Each suction pad of a panel lifter hangs from a 50 mm square arm by an open-topped box, and two of these pieces, one turned by half a turn, make that box; with six pads and 150 lifters, 1,800 are needed a year. The box is welded on a plate 110 mm wide; above that plate, the arm's top lies at 95 mm when the pad hangs, a sleeve 60 mm wide and 93 mm long slides on the arm inside the box, and clamp knobs overhang the walls from 127 mm up. The pad must be free to rise 10 mm, and may pull down with 2.0 kN at the rated load, twice that without set, outdoors.

Two equal L-shaped halves need one blank and one fold each, and the finished box has only two corners to weld. They are laser-cut from 3 mm S355 and make a box of 152 × 100 mm. Inside, 94 mm between front and rear holds the 93 mm sleeve, so the pad follows it along the arm.

The arm passes through a hole 51 mm wide and 60 mm high, 10 mm taller than the arm, which gives the float. Its top edge hangs on the arm. The 21 mm of wall above it carries half of 2.0 kN at about 30 MPa.

The wall is 116 mm high. Raised by the full 10 mm, it still passes 1 mm under the knobs.

The folded side has a window of 56 × 52 mm, which takes off about 70 g.

A box welded all round its foot holds rain 35 mm deep, up to the arm's hole, which is about 0.5 l; once frozen, the ice meets the sleeve after about 5 mm of the 10 mm rise. So each half has a drain notch 12 mm wide and 8 mm high in its lower edge, under the middle of the arm's hole, and the weld must leave it open.

CAD program (CadQuery, mm):

```python
"""Carrier wall. Half of the open box. Its hole is taller than the arm, so the pad floats.
Lies on its outer face: x across the arm, y up from the plate, z toward the other half."""

import cadquery as cq

PAD_T = 4
SEAL_H = 26
PAD_TOP = SEAL_H + PAD_T
DOUBLER_T = 8
CARRIER_L, CARRIER_W, CARRIER_H, CARRIER_T = 152, 100, 116, 3
CARRIER_Z = PAD_TOP + DOUBLER_T
FLOAT = 10
DRAIN_W, DRAIN_H = 12, 8
ARM = 50
ARM_Z = 108
ARM_TOP = ARM_Z + ARM / 2

# A sheet whose edge is folded up, inside radius CARRIER_T
left, right = CARRIER_T - CARRIER_L / 2, CARRIER_L / 2
wall = (
    cq.Workplane("XZ")
    .moveTo(left, 0)
    .lineTo(right - 2 * CARRIER_T, 0)
    .tangentArcPoint((right, 2 * CARRIER_T), relative=False)
    .lineTo(right, CARRIER_W)
    .lineTo(right - CARRIER_T, CARRIER_W)
    .lineTo(right - CARRIER_T, 2 * CARRIER_T)
    .tangentArcPoint((right - 2 * CARRIER_T, CARRIER_T), relative=False)
    .lineTo(left, CARRIER_T)
    .close()
    .extrude(-CARRIER_H)
)

arm_hole = (
    cq.Workplane("XY", origin=(0, ARM_TOP - CARRIER_Z - (ARM + FLOAT) / 2, 0))
    .box(ARM + 1, ARM + FLOAT, CARRIER_T, centered=(True, True, False))
    .edges("|Z")
    .fillet(4)
)
# drain notch in the lower edge; the weld leaves it open
drain = (
    cq.Workplane("XY")
    .box(DRAIN_W, 2 * DRAIN_H, CARRIER_T, centered=(True, True, False))
    .edges("|Z")
    .fillet(4)
)
side_hole = (
    cq.Workplane("YZ", origin=(right - CARRIER_T, CARRIER_H - 36, CARRIER_W / 2))
    .box(56, 52, CARRIER_T, centered=(True, True, False))
    .edges("|X")
    .fillet(4)
)

result = wall.cut(arm_hole).cut(drain).cut(side_hole)
```
